Design the single-use white plate that holds 96 immunoassay samples while a reader measures their light from above. We need 500,000 a year, one per product, from a moulder whose tools pull straight.

Datum: centre of the base, on the bench. Reader nests take a 127.76 x 85.48 mm base, corners R3.18, with an unbroken flange 2.41 mm high and a ledge of at least 1.27 mm. Lids fit a body top of 122.5 to 124.5 x 80.5 to 82.3 mm. Well mouths, 6.7 to 7.0 mm across, lie at 14.35 mm height on a centred 12 x 8 grid, 9 mm pitch. Undersides stay 1 mm off the bench.

Each flat-bottomed well takes 300 µl and must bind protein untreated. Light and drops must not reach neighbours. Plates stack on each other with at most 0.4 mm play each way. Worst load: 630 N spread over the plate in a centrifuge, supported at the base edge. Mass limit 50 g.

Protein must bind without treatment, so the plate is injection moulded in white medical polystyrene, in one piece. Wells 6.8 mm at the mouth, 6.35 mm at the floor and 10.7 mm deep hold 363 µl and leave the underside 2.55 mm above the bench.

Solid plastic between the wells would add about 20 g, so they are separate tubes with pockets between. Rims stand 0.8 mm above the deck, and stray drops between the wells fall into the pockets. Ribs 0.6 mm thick at the top and a common 1.1 mm floor sheet tie the tubes into a stiff block. With only the base edge supported, 32 cross ribs, 9.9 mm deep, help the deck carry that block to the skirt.

Inside the flange, a step at 1.31 mm sits on the plate below, and ten sloped ribs limit play to 0.25 mm each way. Walls taper at least 0.5° for the straight pull. The feed enters under the middle pocket, clear of wells and flange.

CAD program (build123d, mm):

```python
"""Plate."""

from math import copysign, radians, sqrt, tan
from build123d import *

LENGTH, WIDTH, CORNER_R = 127.76, 85.48, 3.18
HEIGHT, FLANGE_H = 14.35, 2.41
WALL = 1.1  # deck, ledge, floors and the top of the skirt
FOOT_WALL = 1.5  # slips over the rim of the plate below in a stack
STACK_PLAY, LEAD_IN = 0.15, 30  # guide ribs against that rim: gap a side and slope
DRAFT, SKIRT_DRAFT, CORE_DRAFT, RIM_DRAFT = 1, 2, 0.5, 10
EDGE_R = 0.25
TOP_L, TOP_W, TOP_R = 123, 81, 1.2
A1_CHAMFER = 6
RIM_W = 0.9
RIM_H = 0.8  # edge rim and well rims above the deck
LUG_W, LUG_REACH = 2.7, 1.7
SIDE_LUGS_X, END_LUGS_Y = (-36, 0, 36), (-27, 27)
PANEL_L, PANEL_W, PANEL_CHAMFER = 36, 5.8, 0.8
PANEL_DEPTH = 0.1
COLUMNS, ROWS, PITCH = 12, 8, 9
MOUTH_D, TUBE_D = 6.8, 8.3
FLOOR_D, WELL_DEPTH, FLOOR_R = 6.35, 10.7, 0.2  # 360 microlitres
LINK_T = 0.6
POCKET_CHAMFER = 0.2  # takes the notch out of the foot of each tube and link rib
BLOCK_TUBE_D = 8.2  # outside of the outer wells, at the mouth of the channel
BLOCK_WEB = 0.6  # wall between the outer wells, beyond their centre line
SIDE_RIBS, END_RIBS = COLUMNS - 2, ROWS - 2  # a cross rib at each outer well but the corner ones
RIB_T, RIB_FOOT = 0.6, 2.5
RIB_R = 1  # where a cross rib meets its well, and where it steps down to its foot
ROOT_R, CEILING_R = 0.45, 0.2  # corners of the channel: upright ones at its mouth, and under the deck
DIMPLE_DEPTH, DIMPLE_ANGLE = 0.5, 118  # where the sprue is taken off
DECK_Z = HEIGHT - RIM_H
CEILING_Z = DECK_Z - WALL
STEP_Z = FLANGE_H - WALL
FLOOR_Z = HEIGHT - WELL_DEPTH
UNDERSIDE_Z = FLOOR_Z - WALL
GRID_L, GRID_W = (COLUMNS - 1) * PITCH, (ROWS - 1) * PITCH
DECK_L, DECK_W = TOP_L - 2 * RIM_W, TOP_W - 2 * RIM_W


def lean(height, angle):
    """How far a drafted wall moves sideways over its height."""
    return height * tan(radians(angle))


def body_outline(grow, corner_r=0):
    """The top of the body, with its chamfer at A1, grown or shrunk all round."""
    with BuildSketch() as outline:
        Rectangle(TOP_L + 2 * grow, TOP_W + 2 * grow)
        a1_corner = outline.vertices().group_by(Axis.X)[0].sort_by(Axis.Y)[-1]
        chamfer(a1_corner, A1_CHAMFER + grow * (2 - sqrt(2)))
        if corner_r:
            fillet(outline.vertices(), corner_r)
    return outline.sketch


def hollow(outline, mouth_z, end_z, angle, corner=0, blend=fillet):
    """An outline sunk from mouth_z to end_z, up or down, narrowing by its draft, the corner round its blind end blended."""
    mouth = Plane.XY.offset(mouth_z)
    with BuildPart() as room:
        with BuildSketch(mouth):
            add(outline)
        extrude(amount=end_z - mouth_z, dir=(0, 0, 1))
        draft(room.faces().filter_by(Plane.XY, reverse=True), mouth, copysign(angle, end_z - mouth_z))
        if corner:
            blend(room.edges().group_by(Axis.Z)[-1 if end_z > mouth_z else 0], corner)
    return room.part


def well_bore():
    """The room in one well, from its floor to its mouth."""
    with BuildPart() as bore:
        with BuildSketch(Plane.XZ) as section:
            Polygon((0, FLOOR_Z), (FLOOR_D / 2, FLOOR_Z), (MOUTH_D / 2, HEIGHT), (0, HEIGHT), align=None)
            fillet(section.vertices().group_by(Axis.Y)[0].sort_by(Axis.X)[-1], FLOOR_R)
        revolve(axis=Axis.Z)
    return bore.part


def guide_rib():
    """A wedge between the stacking step and the foot wall; y runs outward from the rim of the plate below."""
    with BuildPart() as rib:
        with BuildSketch(Plane.YZ):
            Polygon((STACK_PLAY, STEP_Z), (STACK_PLAY + lean(STEP_Z, LEAD_IN), 0), (FOOT_WALL, 0), (FOOT_WALL, STEP_Z), align=None)
        extrude(amount=RIB_T / 2, both=True)
        draft(rib.faces().filter_by(Axis.X), Plane.XY, -DRAFT)
    return rib.part


with BuildPart() as plate:
    # Flange
    with BuildSketch():
        RectangleRounded(LENGTH, WIDTH, CORNER_R)
    extrude(amount=FLANGE_H, taper=DRAFT)
    fillet(plate.edges().group_by(Axis.Z)[-1], EDGE_R)

    # Body
    spread = lean(HEIGHT - FLANGE_H, SKIRT_DRAFT)
    with BuildSketch(Plane.XY.offset(FLANGE_H)):
        add(body_outline(spread, TOP_R + spread))
    extrude(amount=HEIGHT - FLANGE_H, taper=SKIRT_DRAFT)
    ledge = plate.faces().filter_by(Plane.XY).sort_by(Axis.Z)[1]
    fillet(ledge.inner_wires()[0].edges(), EDGE_R)

    # Deck, sunk inside the edge rim and its ten lugs
    with BuildSketch(mode=Mode.PRIVATE) as deck:
        add(body_outline(-RIM_W))
        with Locations([(x, side * DECK_W / 2) for x in SIDE_LUGS_X for side in (-1, 1)]):
            Rectangle(LUG_W, 2 * LUG_REACH, mode=Mode.SUBTRACT)
        with Locations([(end * DECK_L / 2, y) for y in END_LUGS_Y for end in (-1, 1)]):
            Rectangle(2 * LUG_REACH, LUG_W, mode=Mode.SUBTRACT)
    add(hollow(deck.sketch, HEIGHT, DECK_Z, RIM_DRAFT), mode=Mode.SUBTRACT)
    fillet(plate.edges().group_by(Axis.Z)[-1], EDGE_R)

    # Label panel
    with BuildSketch(mode=Mode.PRIVATE) as panel:
        with Locations((DECK_L / 2 - lean(RIM_H, RIM_DRAFT) - PANEL_W / 2, 0)):
            Rectangle(PANEL_W, PANEL_L)
        chamfer(panel.vertices().group_by(Axis.X)[0], PANEL_CHAMFER)
    add(hollow(panel.sketch, DECK_Z, DECK_Z - PANEL_DEPTH, RIM_DRAFT), mode=Mode.SUBTRACT)

    # Stacking step inside the flange, which lands all round on the edge rim of the plate below
    with BuildSketch(mode=Mode.PRIVATE) as step:
        RectangleRounded(LENGTH - 2 * FOOT_WALL, WIDTH - 2 * FOOT_WALL, CORNER_R - FOOT_WALL)
    add(hollow(step.sketch, 0, STEP_Z, DRAFT, EDGE_R), mode=Mode.SUBTRACT)

    # Guide ribs centre the step on that rim, one beside each lug
    with Locations([Location((x, side * TOP_W / 2), 90 - 90 * side) for x in SIDE_LUGS_X for side in (-1, 1)],
                   [Location((end * TOP_L / 2, y), -90 * end) for y in END_LUGS_Y for end in (-1, 1)]):
        add(guide_rib())

    # Channel between the skirt and the outer wells, spanned by cross ribs
    with BuildSketch(mode=Mode.PRIVATE) as channel:
        Rectangle(LENGTH, WIDTH)
        Rectangle(GRID_L + 2 * BLOCK_WEB, GRID_W + 2 * BLOCK_WEB, mode=Mode.SUBTRACT)
        with GridLocations(PITCH, PITCH, COLUMNS, ROWS):
            Circle(BLOCK_TUBE_D / 2, mode=Mode.SUBTRACT)
        fillet(channel.vertices(), ROOT_R)
        with GridLocations(PITCH, PITCH, SIDE_RIBS, 1):
            Rectangle(RIB_T, WIDTH, mode=Mode.SUBTRACT)
        fillet(channel.vertices(Select.LAST), RIB_R)
        with GridLocations(PITCH, PITCH, 1, END_RIBS):
            Rectangle(LENGTH, RIB_T, mode=Mode.SUBTRACT)
        fillet(channel.vertices(Select.LAST), RIB_R)
        add(body_outline(lean(HEIGHT - STEP_Z, DRAFT) - WALL), mode=Mode.INTERSECT)
        fillet(channel.vertices(Select.LAST), ROOT_R)
    add([hollow(bay, STEP_Z, CEILING_Z, DRAFT, CEILING_R) for bay in channel.faces()], mode=Mode.SUBTRACT)

    # Room under the floors; at the skirt the cross ribs run on down to the step
    add(hollow(body_outline(-RIB_FOOT), STEP_Z, UNDERSIDE_Z, DRAFT, RIB_R), mode=Mode.SUBTRACT)

    # Well rims
    tube_r = TUBE_D / 2 + lean(RIM_H, CORE_DRAFT)
    with BuildSketch(Plane.XY.offset(DECK_Z)):
        with GridLocations(PITCH, PITCH, COLUMNS, ROWS):
            Circle(tube_r)
    extrude(amount=RIM_H, taper=CORE_DRAFT)

    # Four-pointed pockets, which leave the tubes and the link ribs between them
    with BuildSketch(mode=Mode.PRIVATE) as pocket:
        Rectangle(PITCH - LINK_T, PITCH - LINK_T)
        with GridLocations(PITCH, PITCH, 2, 2):
            Circle(tube_r, mode=Mode.SUBTRACT)
    with GridLocations(PITCH, PITCH, COLUMNS - 1, ROWS - 1):
        add(hollow(pocket.sketch, DECK_Z, FLOOR_Z, CORE_DRAFT, POCKET_CHAMFER, chamfer), mode=Mode.SUBTRACT)

    # Gate dimple under the middle pocket
    with Locations((0, 0, UNDERSIDE_Z + DIMPLE_DEPTH / 2)):
        Cone(lean(DIMPLE_DEPTH, DIMPLE_ANGLE / 2), 0, DIMPLE_DEPTH, mode=Mode.SUBTRACT)

    # Bores
    with GridLocations(PITCH, PITCH, COLUMNS, ROWS):
        add(well_bore(), mode=Mode.SUBTRACT)

result = plate.part
```
